- Carries air or vacuum, up to 6 bar, from a turning spindle into a disc that turns with it and slides 30 mm up and down. Clear bore at least 6 mm.
- Heights from the machine plate, with the disc down.
- Spindle: top face z 66, seat 9 mm H7, 8.5 deep.
- Hub round the tube: bore 14, up to z 89.
- Disc: bore 10.5 from z 92; O-ring 10 x 2 centred at z 95.5, rising to 125.5.
- Tool screw in the disc: lowest point z 132.5.
- The O-ring is pushed on over the free end.
- Moist air possible, no grease supply. 120 a year.

The O-ring needs a smooth, rustproof 10 mm surface over its whole stroke. Drawn 304 tube, 10 x 1.5, has the right outside already and leaves a 7 mm bore. It is sawn to length, turned at both ends and polished.

The root is turned to 9.05 mm over 8 mm and pressed into the spindle with up to 0.05 mm of interference. This seals and holds without a thread. The step to 10 mm stops on the spindle's face and sets the height. Air pressure on the wider upper end pushes the tube onto that step.

The top is at z 131, 1.5 mm below the tool screw when the disc is down. The last 2 mm taper to 8.6 mm to lead the O-ring on. At full lift the ring's centre is at 125.5, still 3.5 mm below the taper, so it never leaves the full diameter.

CAD program (OpenSCAD, mm):

```openscad
// Air tube. Pressed into the spindle; it turns with the disc, whose O-ring slides along it.

$fn = 96;

LEAD = 0.5;  // length of the root's lead-in
MOUTH = 0.3;  // depth of the root's lead-in, off the radius
TUBE_PRESS = 0.05;
FLANGE_TOP = 66;
TUBE_D = 10;
TUBE_BORE = 7;
TUBE_TOP = 131;
TUBE_ROOT_D = 9;
TUBE_ROOT_L = 8;

// A round piece, from [diameter, z] points.
module turned(points) {
    rotate_extrude()
        polygon([for (p = points) [p[0] / 2, p[1]]]);
}

TUBE_ROOT = [
    [TUBE_ROOT_D + TUBE_PRESS - 2 * MOUTH, FLANGE_TOP - TUBE_ROOT_L],
    [TUBE_ROOT_D + TUBE_PRESS, FLANGE_TOP - TUBE_ROOT_L + LEAD],
    [TUBE_ROOT_D + TUBE_PRESS, FLANGE_TOP]
];
TUBE_TIP = [
    [TUBE_D, TUBE_TOP - 2],
    [TUBE_D - 1.4, TUBE_TOP]
];

turned(concat(
    [[TUBE_BORE, TUBE_ROOT[0][1]]],
    TUBE_ROOT,
    [[TUBE_D, FLANGE_TOP]],
    TUBE_TIP,
    [[TUBE_BORE, TUBE_TOP]]
));
```
